In a suction pool cleaner, this piece leads water from the level mouth into a tube that rises at 45 degrees. The rubber valve seats in it.

Datum: the point 39 mm above the floor on the mouth's upright axis. Stations run from it up the tube's axis; y is sideways.
- Foot: lugs hook over a level round edge of radius 51.5 mm, 24.4 to 26.9 mm above the floor; its key, 7 degrees wide, sits at +y.
- Valve housing: round end of radius 37.3 mm, 16 mm long, from station 28, with notches 4 mm wide and 3 mm deep at ±y. ASA. Sealed for life.
- Rubber valve: flange of radius 21.5 mm ending at station 25.5, then a collar of radius 19 mm, 11 mm long, with beads of radius 19.6 mm.
- Valve retainer: a tube of radius 16.3 mm, which backs the valve's beads from inside, and two clips 10 mm wide, at ±y, 35 mm out, catching at station −4.3.
- Body shells: held 1 mm ahead of the upright axis, 46 mm above the floor, at y = ±65.5 mm; a 3.5 mm screw on one side.
- 100 N along the tube; 13 kPa of suction.
- 30,000 a year.

The joint with the housing must be sealed for life, so I cement it, and ABS takes cement well. Injection moulding forms the skewed shape in one piece.

The duct is oval, 70 mm wide and 56 mm high at the valve's floor, and opens toward the mouth for draft. Flats on its sides guide the retainer's clips into two windows 10.6 mm wide. The flange is 2.5 mm thick, with a notch for the foot's key.

The socket is 16 mm deep and tapered, with 0.05 mm a side for cement. Two keys in it square the housing to the throat. Inside it a sleeve of radius 19.1 mm squeezes the valve's beads by 0.5 mm, which seals without a separate ring.

A boss on each side reaches the shells. Each stands more than 25 mm clear of the duct, so a tapered brace stiffens it along the tube, the way the load comes. A split cavity forms bosses and windows; two cores meet at the sleeve's upper end, station 36.5, because its bore widens toward the mouth and must leave with the lower core.

The model, in FreeCAD:

```python
"""Throat. It leads from the level foot to the diaphragm's seat in the floor of its socket, and is built along the tube."""

import math
import FreeCAD as App
import Part
from FreeCAD import Vector

TILT, AXIS_Z = 45, 39
PLAY = 0.3
SEAT = 0.2
DRAFT = 0.7
SLOPE = math.tan(math.radians(DRAFT))
LUG_REACH = 1.5
KEY_ARC = 7
CEMENT_GAP, SOCKET_DEPTH = 0.05, 16
CLOCK_W, CLOCK_H = 4, 3  # two keys in the throat's socket square the housing to it
THROAT_WALL, THROAT_Z, THROAT_FLANGE_R = 2.5, 24.4, 51.5
DUCT_ABOVE, DUCT_BELOW, DUCT_WIDE, DUCT_FLAT = 22.3, 34, 35, 12  # its oval bore, from the tube's axis; the retainer's clips lie on its flats
THROAT_BOSS_Y, BRACE_L = 65.5, 20
SLEEVE_H, WINDOW_S, WINDOW_H = 11, -4.5, 4.5  # the diaphragm's seat, and the windows for the retainer's clips
HOUSING_S, HOUSING_WALL = 28, 2.3
CUP_R = 35
CLIP_W = 10
VALVE_INLET_R = 19
BASE_SCREW = (-1, 46)
BOSS_R = 3.5
PILOT_D = 2.7
FLOOR_S = HOUSING_S - THROAT_WALL
SOCKET_R = CUP_R + HOUSING_WALL + CEMENT_GAP


def station(s):
    """The place of a piece on the tube: its z runs up the tube, its x across it, up and to the rear."""
    tilt = App.Placement(Vector(0, 0, AXIS_Z), App.Rotation(Vector(0, 1, 0), TILT - 90))
    return tilt * App.Placement(Vector(0, 0, s), App.Rotation())


def peg(x, z, radius, start, end=80.0):
    """A pin, boss or well along y, which widens from start to end by the draft."""
    low, high = sorted((start, end))
    radii = [radius + SLOPE * abs(y - start) for y in (low, high)]
    return Part.makeCone(*radii, high - low, Vector(x, low, z), Vector(0, 1, 0))


def duct(grow, end):
    """The throat's oval bore, grown all round, from under the floor up to a station."""
    sections = []
    for s in (-2 * AXIS_Z, end):
        more = grow + SLOPE * (end - s)
        x, y = DUCT_FLAT / 2, DUCT_WIDE + more
        above = Part.Ellipse(Vector(x, -y, s), Vector(DUCT_ABOVE + more, 0, s), Vector(x, 0, s))
        below = Part.Ellipse(Vector(-x, y, s), Vector(-DUCT_BELOW - more, 0, s), Vector(-x, 0, s))
        sections.append(Part.Wire([
            above.toShape(0, math.pi),
            Part.makeLine(Vector(x, y, s), Vector(-x, y, s)),
            below.toShape(0, math.pi),
            Part.makeLine(Vector(-x, -y, s), Vector(x, -y, s)),
        ]))
    return Part.makeLoft(sections, True, True)


def turned(*points):
    """A solid of revolution about z, from the (radius, z) points of its profile."""
    corners = [Vector(r, 0, z) for r, z in points]
    profile = Part.Face(Part.makePolygon(corners + corners[:1]))
    return profile.revolve(Vector(0, 0, 0), Vector(0, 0, 1), 360)


def block(length, width, height, centre):
    """A box about its centre."""
    return Part.makeBox(length, width, height, centre - Vector(length / 2, width / 2, height / 2))


def mirrored(shape):
    """The same piece on the other side of the tube."""
    return shape.mirror(Vector(0, 0, 0), Vector(0, 1, 0))


level, mouth, outer_r = station(0).inverse(), HOUSING_S + SOCKET_DEPTH, SOCKET_R + THROAT_WALL
seat_r, seat_end = VALVE_INLET_R + 0.1, FLOOR_S + SLEEVE_H

flange = turned((0, THROAT_Z), (THROAT_FLANGE_R - 1, THROAT_Z), (THROAT_FLANGE_R, THROAT_Z + 1), (THROAT_FLANGE_R, THROAT_Z + THROAT_WALL),
                (DUCT_ABOVE, THROAT_Z + THROAT_WALL + 1), (0, THROAT_Z + THROAT_WALL + 1))
# notch for the foot's key
flange = flange.cut(block(THROAT_FLANGE_R * math.radians(KEY_ARC) + 2 * PLAY, 2 * (LUG_REACH + PLAY), 4 * THROAT_WALL,
                          Vector(0, THROAT_FLANGE_R, THROAT_Z)))
flange = flange.transformed(level.toMatrix())

boss, pilot = peg(*BASE_SCREW, BOSS_R, THROAT_BOSS_Y, DUCT_ABOVE), peg(*BASE_SCREW, PILOT_D / 2 - 0.25, DUCT_WIDE + 2)
bosses = [part.transformed(level.toMatrix()) for part in (boss, mirrored(boss))]
pilots = [part.transformed(level.toMatrix()) for part in (pilot, mirrored(pilot))]

# it stiffens each boss along the tube
sections = []
for y, length, thick in ((DUCT_WIDE - 1, BRACE_L, THROAT_WALL + 0.2), (THROAT_BOSS_Y - 6, BOSS_R / 2, THROAT_WALL - 0.5)):
    foot = level.multVec(Vector(BASE_SCREW[0], y, BASE_SCREW[1]))
    corners = [foot + Vector(x, 0, z) for x, z in ((-thick / 2, 0), (thick / 2, 0), (thick / 2, length), (-thick / 2, length))]
    sections.append(Part.makePolygon(corners + corners[:1]))
brace = Part.makeLoft(sections, True, True)

above_foot = Part.makeBox(400, 400, 400, Vector(-200, -200, THROAT_Z + 1)).transformed(level.toMatrix())
throat = duct(THROAT_WALL, HOUSING_S - 1).common(above_foot)
throat = throat.multiFuse([flange, *bosses, brace, mirrored(brace)]).removeSplitter()

# floor, with the diaphragm's seat and the housing's socket
floor = turned((0, FLOOR_S - 1), (DUCT_ABOVE, FLOOR_S - 1), (outer_r, FLOOR_S + 0.3), (outer_r, mouth), (SOCKET_R + 0.6, mouth), (SOCKET_R, mouth - 0.8),
               (SOCKET_R - SLOPE * SOCKET_DEPTH, HOUSING_S), (seat_r + THROAT_WALL, HOUSING_S), (seat_r + THROAT_WALL - 0.2, seat_end), (0, seat_end))
throat = throat.fuse(floor).removeSplitter()

key = block(CLOCK_W - 2 * SEAT, THROAT_WALL, 2 * (CLOCK_H - PLAY) - 0.8, Vector(0, CUP_R + THROAT_WALL / 2 + 0.5, HOUSING_S))
throat = throat.multiFuse([key, mirrored(key)]).removeSplitter()

for cutter in (duct(0, FLOOR_S), *pilots):
    throat = throat.cut(cutter)

# the seat, with its lead-in
seat = turned((0, FLOOR_S), (seat_r + 0.8, FLOOR_S), (seat_r + 0.1, FLOOR_S + 1.5), (seat_r, seat_end), (0, seat_end))
throat = throat.cut(seat)

windows = block(CLIP_W + 2 * PLAY, 2 * (DUCT_WIDE + THROAT_WALL + 1), WINDOW_H, Vector(0, 0, WINDOW_S + WINDOW_H / 2))
throat = throat.cut(windows).removeSplitter()

result = throat
Part.show(result)
```
